A capacitive vacuum cell needs its moving wall, 20,000 times a year. Pressure bends this part toward a fixed electrode, and the change of capacitance is the signal.

- It is fused to a flat 96% alumina base, 18.0 across with a 0.1 edge chamfer, by a glass ring that leaves it free over a 10 mm circle.
- The space between is evacuated. The printed electrodes, 5.6 across, stand 0.016 apart when flat.
- One atmosphere must change the capacitance by at least 1 pF.
- Overload: 3.5 bar absolute, without touching the base.
- An O-ring of 14.2 mean diameter and 1.78 cord presses on the outer face.
- That face meets damp air and oil mist.

Alumina matches the base's expansion through the fusing and needs no coating against oil. A plain disc is enough: punched from cast tape, fired, lapped and printed.

Thickness decides everything. At 0.25 mm, one atmosphere bows it about 2.2 microns, and the capacitance rises from 13.6 to 15.1 pF. The overload gives 0.75 × 0.35 × (5/0.25)² = 105 MPa and 7.6 microns, under half the gap. At 0.20 the stress would be about 165 MPa, over the 150 I allow. At 0.50 the signal would fall below 0.2 pF.

The diameter is 17.7, so that the disc stays on the base's flat, which ends at 17.8, and still covers the whole O-ring.

The part in build123d (millimetres):

```python
"""Diaphragm. Its upper face carries the moving electrode, and one atmosphere bows it 0.002 toward the base."""

from build123d import *

DIAPHRAGM_D = 17.7
DIAPHRAGM_T = 0.25

with BuildPart() as diaphragm:
    with BuildSketch():
        Circle(DIAPHRAGM_D / 2)
    extrude(amount=DIAPHRAGM_T)

result = diaphragm.part
```
